This piece closes the air outlet at the back of a round floor robot and keeps fingers away from the fan. Measure from the body's upright axis and the floor. The top shell's skirt has an outside radius of 160 mm at z 24.4, falling to 159.3 at z 61.7, and an inside radius of about 158. Its window is open at the bottom, 66.4 mm wide at z 44.2, where its corners are rounded 3.2 mm, and flaring 4 degrees a side downward. The chassis rim below has its shoulder at z 24, and a tongue of radius 158.9 up to z 26.2. Two stays on the chassis, at x ±35.5 and up to z 36, end at y 151.3. The fan's duct is 60 mm wide, from z 27.5 to 40, and ends at y 150.5. It blows 2 l/s, and only some 200 Pa is available in all. The outside should run flush with the skirt. Yearly need: 200,000.

Pressure is scarce, so the slots come first. Thirteen upright slots of 13 x 2.6 mm give about 420 mm², and 2 l/s passes them at under 5 m/s. Past their sharp edges the air narrows to about 0.7 of that area and reaches 6.8 m/s, which costs some 28 Pa, a seventh of what there is. No finger enters 2.6 mm. The bars between are 2 mm wide and about 1.7 mm deep, thinned by a pocket behind them.

It needs no screws. A 1.5 mm flange reaches 3.8 mm past the upper corners of the window at each side and 1.8 mm above it. The skirt stops it from going outward and the two stays from going inward, so closing the shells traps it.

I mould it in ABS. The tool opens along the slots, which are drafted 0.6 degrees, so they need no slides. The outer face follows the skirt's cone.

CAD program (FreeCAD, mm):

```python
"""Exhaust grille."""

import math
import FreeCAD as App
import Part
from FreeCAD import Vector

SIDE_WALL = 2.0
THIN = 1.5
RIB = 1.2
FINE_DRAFT, SHUT_DRAFT = 0.6, 4.0
FAR = 220  # beyond every piece
BODY_R, TOP = 160, 65
SEAM, REVEAL, LAP, LAP_R = 24, 0.4, 2.2, 158.9  # lap joint between chassis and top
RIM_R = 159.3
RIM_Z = 61.7
GRILLE_W, GRILLE_TOP, VENTS, VENT_PITCH, VENT_SIZE = 66, 44, 13, 4.6, (13, 2.6)


def lean(height, angle):
    return abs(height) * math.tan(math.radians(angle))


def outline(points):
    """A face in the XZ plane through corners (x, z)."""
    corners = [Vector(x, 0, z) for x, z in points]
    return Part.Face(Part.makePolygon(corners + corners[:1]))


def turn(profile):
    """Revolves a profile of (radius, height) about the Z axis."""
    return outline(profile).revolve(Vector(0, 0, 0), Vector(0, 0, 1), 360)


def block(half):
    """A box from -half to half in x, on the +y side, from the seam to the top."""
    return Part.makeBox(2 * half, FAR, TOP - SEAM, Vector(-half, 0, SEAM))


SKIRT_Z = SEAM + REVEAL


def grille_window():
    half, foot = GRILLE_W / 2, SEAM - 2
    flare = lean(GRILLE_TOP - foot, SHUT_DRAFT)
    profile = outline([(-half - flare, foot), (half + flare, foot), (half, GRILLE_TOP), (-half, GRILLE_TOP)])
    window = profile.extrude(Vector(0, FAR, 0))
    corners = [e for e in window.Edges if e.BoundBox.YLength > 1 and e.CenterOfMass.z > GRILLE_TOP - 1]
    return window.makeFillet(3, corners)


def slot(x, y, z, shrink):
    """The upright outline of a vent, centred on (x, y, z)."""
    length, width = VENT_SIZE
    r, h = width / 2 - shrink, (length - width) / 2
    a, b = Vector(x + r, y, z - h), Vector(x + r, y, z + h)
    c, d = Vector(x - r, y, z + h), Vector(x - r, y, z - h)
    return Part.Wire([
        Part.LineSegment(a, b).toShape(),
        Part.Arc(b, Vector(x, y, z + h + r), c).toShape(),
        Part.LineSegment(c, d).toShape(),
        Part.Arc(d, Vector(x, y, z - h - r), a).toShape(),
    ])


inside, lap, top = BODY_R - SIDE_WALL - 0.3, SEAM + LAP + 0.2, GRILLE_TOP + 2

flange = turn([(inside - 3, lap), (inside, lap), (inside - 0.35, top), (inside - 3, top)])
flange = flange.common(block(GRILLE_W / 2 + 4))

grille = turn([(inside - 3, SKIRT_Z - 0.3), (BODY_R, SKIRT_Z - 0.3), (RIM_R, RIM_Z), (inside - 3, RIM_Z)])
grille = grille.common(grille_window())
grille = grille.fuse(flange).removeSplitter()

# The room behind the grille's flange, and the pocket behind its bars
room = turn([
    (0, 0),
    (LAP_R + 0.15, 0),
    (LAP_R + 0.15, lap),
    (inside - THIN, lap + lean(3, SHUT_DRAFT)),
    (inside - THIN - 0.35, top),
    (inside - THIN - 0.35, FAR),
    (0, FAR),
])
pocket = turn([(0, lap + RIB), (inside + 0.5, lap + RIB), (inside + 0.2, GRILLE_TOP - RIB), (0, GRILLE_TOP - RIB)])
pocket = pocket.common(block(GRILLE_W / 2 - THIN))
grille = grille.cut(room).cut(pocket)

vents = []
for i in range(VENTS):
    x, z = (i - (VENTS - 1) / 2) * VENT_PITCH, (lap + GRILLE_TOP) / 2
    outer = slot(x, BODY_R + 1, z, 0)
    inner = slot(x, BODY_R + 1 - 12, z, lean(12, FINE_DRAFT))
    vents.append(Part.makeLoft([outer, inner], True, True))
grille = grille.cut(vents)

result = grille.removeSplitter()
Part.show(result)
```
